- Housing of a pneumatic rotary table: two pistons turn a pinion between them.
- Datum: middle of the underside, x lengthwise, z up; mm.
- Pistons: 16, along x at y ±12.5, z 15.5. Seals work beyond x ±9.5 but cross the middle at assembly.
- Covers at x ±36.5: 15.9 pilots, 16×1.5 O-rings, M4 at y ±8.25, z 30 and y ±17, z 4; 3 mm air lines at y ±18.5, z 28.
- Bearings about z: 32×7 from z 30.5, 16×5 from z 3.5. Pinion 14.9 across, 22 collar from z 29.3.
- Retainer on top, z 34: four M2.5, radius 19.5, at 45 degrees.
- Bed: M6 from above or M8 from below at x ±30; 15 boss, 3 high; 3 mm pins at x ±20.
- Brackets: M5 on top, x ±30, y ±13.5.
- 4 mm round switches along both sides.
- 0.7 MPa, proof 1.2; 1,500 yearly.

The switches want long undercut slots in both sides, which an extruded section gives without milling, so I use 6063 and saw it to 73 mm. A width of 50 mm leaves about 2.5 mm between bore and slot.

One 6.8 mm hole at each mounting point clears an M6 screw and is also the tap drill for M8 from below. It leaves 1.1 mm to the bore, the thinnest wall around its pressurised part: 1.2 × 16 / 2.2 = 8.7 MPa at proof.

Both bearing seats and the 16.8 mm gear pocket are cut from the top on one axis. The pocket opens a window in each bore, out to x ±7.1. Working seals stay clear of it, but one per piston crosses it at assembly, so shallow 8 degree ramps sink the window's edges about 0.3 mm. They lie off centre and leave the outer side of the bore whole, where the piston bears.

Hard anodising gives the bores a wearing surface. The boss bore is cut to 15.05 mm to allow for the coat. The bearing seats are drawn at finished size, 32.01 and 15.985 mm, with no such allowance: the coat would close them to 31.985 and 15.96 mm, too tight for the bearings. They must be masked, or bored after anodising.

The part in FreeCAD (millimetres):

```python
"""Body."""

import FreeCAD as App
import Part
from FreeCAD import Vector
from math import acos, cos, degrees, radians, sin, atan2, tan

TAP_DRILL = {2.5: 2.05, 3: 2.5, 4: 3.3, 5: 4.2, 8: 6.8}
POINT = 140  # angle of the drills' points
MOUTH = 0.2  # chamfer at tapped holes
LEAD = 0.3  # lead-in at bores, seats and pilots
BODY_L, WIDTH, HEIGHT = 73, 50, 34
CORNER_R = 0.8
BORE_D = 16
BORE_Y, BORE_Z = 12.5, 15.5
CHANNEL_Z = 15.3  # middle of the three grooves in each side
SWITCH_D, SWITCH_IN, SWITCH_RISE, SWITCH_LIP_R = 4.2, 1.6, 6.5, 0.4  # C-slots for 4 mm round switches
CHANNEL_W, CHANNEL_FLOOR, CHANNEL_DEPTH, CHANNEL_R = 6.2, 4.8, 2, 0.4
AIR_Y, AIR_Z, AIR_D = 18.5, 28, 3  # long air passages
GLAND_D, GLAND_DEPTH, GLAND_LEAD = 18.3, 1.9, 0.5  # O-ring seat in each bore mouth
MOUNT_X, MOUNT_D, MOUNT_CBORE_D, MOUNT_CBORE_DEPTH = 30, 6.8, 11, 6.5  # for M6 cap screws from above
MOUNT_THREAD, MOUNT_THREAD_DEPTH = 8, 12  # from below
TOP_THREAD, TOP_Y, TOP_THREAD_DEPTH, TOP_DRILL_DEPTH = 5, 13.5, 8, 9.3
CENTRING_D = 15.05  # 15 H9 once hard anodising has closed it by 0.025; in the underside, for a boss 3 high
PIN_SLOT_L, PIN_DEPTH = 5, 3.5  # for ISO 2338 dowels of 3 mm
BASE_PIN_X, BASE_PIN_D, BASE_SLOT_W = 20, 3.03, 3.04  # pin hole and slot in the underside, both 3 H9 once hard anodised
BASE_PIN_DRILL_D, BASE_PIN_DRILL_DEPTH = 2.85, 4.1
POCKET_D = 16.8  # gear pocket, which opens a window in each bore
RAMP_X, RAMP_ANGLE, RAMP_OFFSET = 9.5, 8, 1  # ramps sink each window's edge 0.3, under a passing seal's lip, and end short of the seals' stroke
RAMP_R = BORE_D / 2 - RAMP_OFFSET + RAMP_X * tan(radians(RAMP_ANGLE))  # they lie off centre, so the side that bears the rack stays whole
TIMING_MARK_D = 1.6  # under the retainer; the pinion goes in with its dowel toward it
UPPER_SEAT_D, LOWER_SEAT_D = 32.01, 15.985  # H7 and N7
RELIEF_D, RELIEF_DEPTH = 29, 1.8  # under the upper bearing
UPPER_Z = 30.5
LOWER_BEARING, LOWER_Z = (8, 16, 5, 10.6, 11.1), 3.5  # 688, sealed; the pinion's foot floats in it, 0.5 clear of the user's boss
LOWER_TOP = LOWER_Z + LOWER_BEARING[2]
PILOT_L = 3
COVER_THREAD = 4
COVER_SCREWS = [(side * y, z) for y, z in ((8.25, 30), (17, 4)) for side in (-1, 1)]
COVER_THREAD_DEPTH, COVER_DRILL_DEPTH = 8.2, 9.4
RETAINER_THREAD = 2.5
RETAINER_SCREW_R = 19.5
RETAINER_SCREW_COUNT = 4
RETAINER_SCREW_ANGLE = 45
RETAINER_THREAD_DEPTH, RETAINER_DRILL_DEPTH = 6.2, 7.2
MODULE = 1
TEETH = 12
PITCH_R = MODULE * TEETH / 2
RACK_L = 46
POSE = -67.5  # the table's angle from mid-stroke
TABLE_ANGLE = 202.5
MM_PER_DEGREE = radians(PITCH_R)
TIMING_ANGLE = TABLE_ANGLE - POSE - (BODY_L / 2 - PILOT_L - RACK_L / 2) / MM_PER_DEGREE  # of the pinion's dowel as it goes in, with the piston at +y against the cover at +x and the other piston against the cover at -x
SIDES = (-1, 1)
X_AXIS, Z_AXIS = Vector(1, 0, 0), Vector(0, 0, 1)


def point_length(d, angle=POINT):
    return d / 2 / tan(radians(angle / 2))


def turned(outline, axis=Z_AXIS):
    """A solid of revolution; the outline is (radius, z) about Z, or (x, radius) about X."""
    points = [Vector(x, 0, z) for x, z in outline]
    face = Part.Face(Part.makePolygon(points + points[:1]))
    return face.revolve(Vector(0, 0, 0), axis, 360)


def stepped_hole(*steps, mouth=0.0, point=True):
    """What the tools take out of a hole that goes down from z = 0: steps of (diameter, depth), a chamfer, a drill's point."""
    outline, z = [(0, 0)], -mouth
    if mouth:
        outline.append((steps[0][0] / 2 + mouth, 0))
    for d, depth in steps:
        outline += [(d / 2, z), (d / 2, -depth)]
        z = -depth
    return turned(outline + [(0, z - point * point_length(steps[-1][0]))])


def tapped_hole(thread, depth, drill_depth, point=True):
    return stepped_hole((thread, depth), (TAP_DRILL[thread], drill_depth), mouth=MOUTH, point=point)


def facing(shape, origin, outward):
    """A hole or a part placed on a face, with z out of the metal."""
    place = App.Placement(Vector(*origin), App.Rotation(Z_AXIS, Vector(*outward)))
    return shape.transformed(place.toMatrix())


def polar(radius, angle, z):
    return Vector(radius * cos(radians(angle)), radius * sin(radians(angle)), z)


def arc_points(y, z, r, start, end):
    """Start, middle and end of an arc in the section at the -x end."""
    return [Vector(-BODY_L / 2, y + r * cos(radians(a)), z + r * sin(radians(a))) for a in (start, (start + end) / 2, end)]


def body_outline():
    """The outside of the extruded section, y across and z up."""
    half = WIDTH / 2

    def switch_slot(z):
        reach = SWITCH_D / 2 + SWITCH_LIP_R
        lean = degrees(acos((SWITCH_IN - SWITCH_LIP_R) / reach))
        rise = reach * sin(radians(lean))
        return [
            arc_points(half - SWITCH_LIP_R, z - rise, SWITCH_LIP_R, 0, 180 - lean),
            arc_points(half - SWITCH_IN, z, SWITCH_D / 2, -lean, lean - 360),
            arc_points(half - SWITCH_LIP_R, z + rise, SWITCH_LIP_R, lean - 180, 0),
        ]

    slope = degrees(atan2((CHANNEL_W - CHANNEL_FLOOR) / 2, CHANNEL_DEPTH))
    tangent = CHANNEL_R * tan(radians((90 - slope) / 2))
    mouth_y, mouth_z = half - CHANNEL_R, CHANNEL_W / 2 + tangent
    floor_y, floor_z = half - CHANNEL_DEPTH + CHANNEL_R, CHANNEL_FLOOR / 2 - tangent
    channel = [
        arc_points(mouth_y, CHANNEL_Z - mouth_z, CHANNEL_R, 0, 90 - slope),
        arc_points(floor_y, CHANNEL_Z - floor_z, CHANNEL_R, 270 - slope, 180),
        arc_points(floor_y, CHANNEL_Z + floor_z, CHANNEL_R, 180, 90 + slope),
        arc_points(mouth_y, CHANNEL_Z + mouth_z, CHANNEL_R, slope - 90, 0),
    ]
    right = [arc_points(half - CORNER_R, CORNER_R, CORNER_R, -90, 0)]
    right += switch_slot(CHANNEL_Z - SWITCH_RISE) + channel + switch_slot(CHANNEL_Z + SWITCH_RISE)
    right.append(arc_points(half - CORNER_R, HEIGHT - CORNER_R, CORNER_R, 0, 90))
    left = [[Vector(p.x, -p.y, p.z) for p in reversed(arc)] for arc in reversed(right)]

    arcs = right + left
    edges = []
    for arc, following in zip(arcs, arcs[1:] + arcs[:1]):
        edges.append(Part.Arc(*arc).toShape())
        if arc[2].distanceToPoint(following[0]) > 1e-6:
            edges.append(Part.LineSegment(arc[2], following[0]).toShape())
    return Part.Wire(edges)


ends = [(side * BODY_L / 2, (side, 0, 0)) for side in SIDES]
top_hole = tapped_hole(TOP_THREAD, TOP_THREAD_DEPTH, TOP_DRILL_DEPTH, point=False)
retainer_hole = tapped_hole(RETAINER_THREAD, RETAINER_THREAD_DEPTH, RETAINER_DRILL_DEPTH)
cover_hole = tapped_hole(COVER_THREAD, COVER_THREAD_DEPTH, COVER_DRILL_DEPTH)
mount_head = stepped_hole((MOUNT_CBORE_D, MOUNT_CBORE_DEPTH), (MOUNT_D, HEIGHT), mouth=LEAD, point=False)
mount_foot = stepped_hole((MOUNT_THREAD, MOUNT_THREAD_DEPTH), mouth=MOUTH, point=False)
gland = turned([(0, 0), (GLAND_D / 2 + GLAND_LEAD, 0), (GLAND_D / 2, -GLAND_LEAD), (GLAND_D / 2, -GLAND_DEPTH), (BORE_D / 2 + LEAD, -GLAND_DEPTH), (BORE_D / 2 - LEAD, -GLAND_DEPTH - 2 * LEAD), (0, -GLAND_DEPTH - 2 * LEAD)])
upper_r, lower_r, relief_z = UPPER_SEAT_D / 2, LOWER_SEAT_D / 2, UPPER_Z - RELIEF_DEPTH
seats = turned([
    (0, HEIGHT), (upper_r + LEAD, HEIGHT), (upper_r, HEIGHT - LEAD), (upper_r, UPPER_Z), (RELIEF_D / 2, UPPER_Z), (RELIEF_D / 2, relief_z),
    (POCKET_D / 2, relief_z), (POCKET_D / 2, LOWER_TOP), (lower_r + LEAD, LOWER_TOP), (lower_r, LOWER_TOP - LEAD), (lower_r, LOWER_Z),
    (CENTRING_D / 2, LOWER_Z), (CENTRING_D / 2, LEAD), (CENTRING_D / 2 + LEAD, 0), (0, 0)])
seats = seats.rotated(Vector(0, 0, 0), Z_AXIS, 85)  # puts the seam in a window
ramp_end_r = RAMP_R - 2 * RAMP_X * tan(radians(RAMP_ANGLE))
ramps = turned([(-2 * RAMP_X, 0), (2 * RAMP_X, 0), (2 * RAMP_X, ramp_end_r), (0, RAMP_R), (-2 * RAMP_X, ramp_end_r)], X_AXIS)
pin_hole = stepped_hole((BASE_PIN_D, PIN_DEPTH), (BASE_PIN_DRILL_D, BASE_PIN_DRILL_DEPTH), mouth=MOUTH)

body = Part.Face(body_outline()).extrude(Vector(BODY_L, 0, 0))
passages = []
for side in SIDES:
    passages.append(Part.makeCylinder(BORE_D / 2, BODY_L, Vector(-BODY_L / 2, side * BORE_Y, BORE_Z), X_AXIS))
    passages.append(Part.makeCylinder(AIR_D / 2, BODY_L, Vector(-BODY_L / 2, side * AIR_Y, AIR_Z), X_AXIS))
body = body.cut(passages)
body = body.cut(seats)  # bearing seats and gear pocket
for side in SIDES:
    # the ramps' seams lie in the open bores
    ramp = ramps.rotated(Vector(0, 0, 0), X_AXIS, -90 * side)
    body = body.cut(ramp.translated(Vector(0, side * (BORE_Y - RAMP_OFFSET), BORE_Z)))

body = body.cut([facing(gland, (x, side * BORE_Y, BORE_Z), out) for x, out in ends for side in SIDES])
body = body.cut([facing(cover_hole, (x, y, z), out) for x, out in ends for y, z in COVER_SCREWS])

top_cuts = [mount_head.translated(Vector(side * MOUNT_X, 0, HEIGHT)) for side in SIDES]
top_cuts += [top_hole.translated(Vector(side * MOUNT_X, way * TOP_Y, HEIGHT)) for side in SIDES for way in SIDES]
for i in range(RETAINER_SCREW_COUNT):
    angle = RETAINER_SCREW_ANGLE + i * 360 / RETAINER_SCREW_COUNT
    top_cuts.append(retainer_hole.translated(polar(RETAINER_SCREW_R, angle, HEIGHT)))
top_cuts.append(Part.makeCone(0, TIMING_MARK_D / 2, TIMING_MARK_D / 2, polar(RETAINER_SCREW_R, TIMING_ANGLE, HEIGHT - TIMING_MARK_D / 2)))
body = body.cut(top_cuts)

base_cuts = [facing(mount_foot, (side * MOUNT_X, 0, 0), (0, 0, -1)) for side in SIDES]
base_cuts.append(facing(pin_hole, (-BASE_PIN_X, 0, 0), (0, 0, -1)))
slot_r = BASE_SLOT_W / 2
slot_x1, slot_x2 = BASE_PIN_X - PIN_SLOT_L / 2, BASE_PIN_X + PIN_SLOT_L / 2
a, b = Vector(slot_x1 + slot_r, -slot_r, 0), Vector(slot_x2 - slot_r, -slot_r, 0)
c, d = Vector(slot_x2 - slot_r, slot_r, 0), Vector(slot_x1 + slot_r, slot_r, 0)
slot = Part.Wire([
    Part.LineSegment(a, b).toShape(),
    Part.Arc(b, Vector(slot_x2, 0, 0), c).toShape(),
    Part.LineSegment(c, d).toShape(),
    Part.Arc(d, Vector(slot_x1, 0, 0), a).toShape(),
])
base_cuts.append(Part.Face(slot).extrude(Vector(0, 0, PIN_DEPTH)))
body = body.cut(base_cuts)

result = body
Part.show(result)
```
